Datum: the centre of the wrist actuator's output face; x to the fingers, z to the back of the hand.

- Job: join a robot's right palm to the actuator that bends its wrist, and lead a 2.8 mm cable from one to the other.
- Actuator: a 10 mm pilot recess 2 mm deep, four M3 threads on an 18 mm circle at 45°, and a 3 mm pin at x −9. The cable comes out of a 7 mm hole in the centre.
- Palm: its side lies in the datum plane from x 22. M4 threads at (26.5, −9) and (33, 1); 3 mm pins at (34, −9.5) and (25.5, 0.5). All pins stand out 3 mm.
- The cable goes over the palm's top near x 30, z 10.
- Room outward from the datum plane: 14 mm, screw heads included.
- Torque: 5 N m rated, 11 N m peak.
- 40 a year.

Both neighbours lie in one plane, so a flat plate can bridge them. It is milled from 7075, 8 mm thick, with an R14 end round the wrist axis. The M4 heads add 4 mm, which makes 12 mm of the 14 mm allowed.

The palm's two pins are 13.1 mm apart. At peak, 11 N m puts 840 N on each, or 119 MPa of shear in a 3 mm pin. They press on about 3 × 3 mm of the plate, 93 MPa, which 7075 bears easily. The screws clamp the joint and take sideways loads on the hand.

A 9.96 mm pilot centres the plate on the actuator, and the M3 heads are sunk.

The cable comes through a 7 mm bore, lies in a groove 4 mm wide and 4.5 mm deep on the outside, and turns through a notch in the upper edge. It is thus below the surface along the plate. Two set-ups are enough.

The part in CadQuery (millimetres):

```python
"""Right hand flange. Centred and pinned on the wrist's output, and pinned to the palm; the hand's lead lies in the groove on its outside.
The origin lies on the wrist's axis, 22 mm from the brief's datum: the actuator's output face is at y = -22, and the plate's outside at y = -30."""

from math import atan2, degrees, hypot
import cadquery as cq

SLIP = 0.04
PIN_SLIP = 0.02

COMPACT_BORE = 7
COMPACT_PILOT = (10, 1.5)
COMPACT_PCD = 18

BEND_FACE = 22
HAND_EAR_R, HAND_EAR_T, HAND_EAR_END, HAND_LEAD = 14, 8, 37.5, (30, 10)
EAR_BOLTS = [(26.5, -9), (33, 1)]
DOWELS = [(-COMPACT_PCD / 2, 0), (34, -9.5), (25.5, 0.5)]
DOWEL_D, DOWEL_DEPTH = 3, 3.5

# Both planes are drawn in (x, z) and face -y
inside = cq.Workplane("XZ", origin=(0, -BEND_FACE, 0))
outside = cq.Workplane("XZ", origin=(0, -BEND_FACE - HAND_EAR_T, 0))

# Plate, with the pilot that centres it on the output
flange = (
    inside.moveTo(0, -HAND_EAR_R)
    .lineTo(HAND_EAR_END, -HAND_EAR_R)
    .lineTo(HAND_EAR_END, HAND_EAR_R)
    .lineTo(0, HAND_EAR_R)
    .threePointArc((-HAND_EAR_R, 0), (0, -HAND_EAR_R))
    .close()
    .extrude(HAND_EAR_T)
    .edges("|Y and >X")
    .fillet(3)
)
pilot = cq.Workplane("XZ", origin=(0, -BEND_FACE, 0)).circle((COMPACT_PILOT[0] - SLIP) / 2).extrude(-COMPACT_PILOT[1])
flange = flange.union(pilot)

# Bore, and the groove for the hand's lead
run = (HAND_LEAD[0] - 14, HAND_LEAD[1])
flange = (
    flange.copyWorkplane(outside)
    .pushPoints([(0, 0)])
    .hole(COMPACT_BORE)
    .copyWorkplane(outside)
    .pushPoints([(7, 0)])
    .slot2D(14 + 4, 4)
    .cutBlind(-4.5)
    .copyWorkplane(outside)
    .pushPoints([(14 + run[0] / 2, run[1] / 2)])
    .slot2D(hypot(*run) + 4, 4, degrees(atan2(run[1], run[0])))
    .cutBlind(-4.5)
)

# Notch where the lead leaves the plate
x0, x1 = HAND_LEAD[0] - 5, HAND_LEAD[0] + 4
z0, z1 = HAND_LEAD[1] - 2.5, HAND_EAR_R + 3
notch = (
    cq.Workplane("XZ", origin=(0, -BEND_FACE - HAND_EAR_T, 0))
    .center((x0 + x1) / 2, (z0 + z1) / 2)
    .rect(x1 - x0, z1 - z0)
    .extrude(-HAND_EAR_T)
    .edges("|Y")
    .fillet(2)
)
flange = flange.cut(notch)

# Clearance holes: M3 with counterbores to the output, M4 to the palm
flange = (
    flange.copyWorkplane(outside)
    .polarArray(COMPACT_PCD / 2, 45, 360, 4)
    .cboreHole(3.4, 6.2, 3.2)
    .copyWorkplane(outside)
    .pushPoints(EAR_BOLTS)
    .hole(4.5)
)

# Blind reamed dowel holes over their deeper pilot holes
flange = (
    flange.copyWorkplane(inside)
    .pushPoints(DOWELS)
    .circle((DOWEL_D + PIN_SLIP) / 2)
    .cutBlind(DOWEL_DEPTH)
    .copyWorkplane(inside)
    .pushPoints(DOWELS)
    .circle((DOWEL_D - 0.2) / 2)
    .cutBlind(DOWEL_DEPTH + 2)
)

result = flange
```
